On the levelling base of a surveying instrument, a flat steel lever sticks 14 mm out of a round wall of 50 mm radius and swings sideways through 18°, about the wall's own axis, to release the instrument. It is 8 mm wide and 1.5 mm thick, with 1 mm corner radii at its tip, and it needs something that a gloved finger can push with 37 N, the most that locking takes against the lever's spring, without feeling the steel's edges. The piece goes on from outside after the lever is in place, must stay on for good, and must not rub on the wall; it lives in rain, dust and sun, and 1,500 are needed a year.

A finger wants a broad, blunt face, and the lever offers only a 1.5 mm edge. The knob is therefore a small block, 12.6 mm wide, 6.4 mm high and 12 mm long, with 2 mm corners and a bevelled outer end. PC-ABS is moulded with these roundings already on it.

The lever enters a blind slot 9.2 mm deep. A blade of the mould's core forms it, so it tapers, from 8.2 × 1.7 mm at the mouth to just over 8 × 1.5 mm at its end. That guides the lever in, centres its tip and leaves room for adhesive near the mouth. The tip stops 0.2 mm short of the slot's floor, behind 2.8 mm of plastic.

The inner end stays 5 mm off the wall, so the knob can't rub through the whole swing. A 37 N push is carried by the slot's side walls, over 2 mm thick, and the adhesive only has to keep the knob from sliding off.

CAD program (CadQuery, mm):

```python
"""Lock knob. X runs out along the lever from its swing axis: the wall is at 50, the lever's tip at 64. Z = 0 is the middle of the lever's thickness."""

import cadquery as cq

LOCK_T = 1.5
LOCK_HALF = 4


def outline(height, inset):
    """The knob's rounded outline, moved inward by inset, at a height above its base."""
    return (
        cq.Sketch()
        .rect(2 * (6.3 - inset), 2 * (3.2 - inset))
        .vertices()
        .fillet(2 - inset)
        .moved(cq.Location(cq.Vector(0, 0, height)))
    )


knob = (
    cq.Workplane("YZ", origin=(55, 0, 0))
    .placeSketch(outline(0, 0), outline(10.5, 0.2), outline(12, 1.4))
    .loft(ruled=True)
)

pocket = (
    cq.Workplane("YZ", origin=(54, 0, 0))
    .rect(2 * (LOCK_HALF + 0.13), LOCK_T + 2 * 0.13)
    .workplane(offset=10.2)
    .rect(2 * (LOCK_HALF + 0.02), LOCK_T + 2 * 0.02)
    .loft(ruled=True)
)

result = knob.cut(pocket)
```
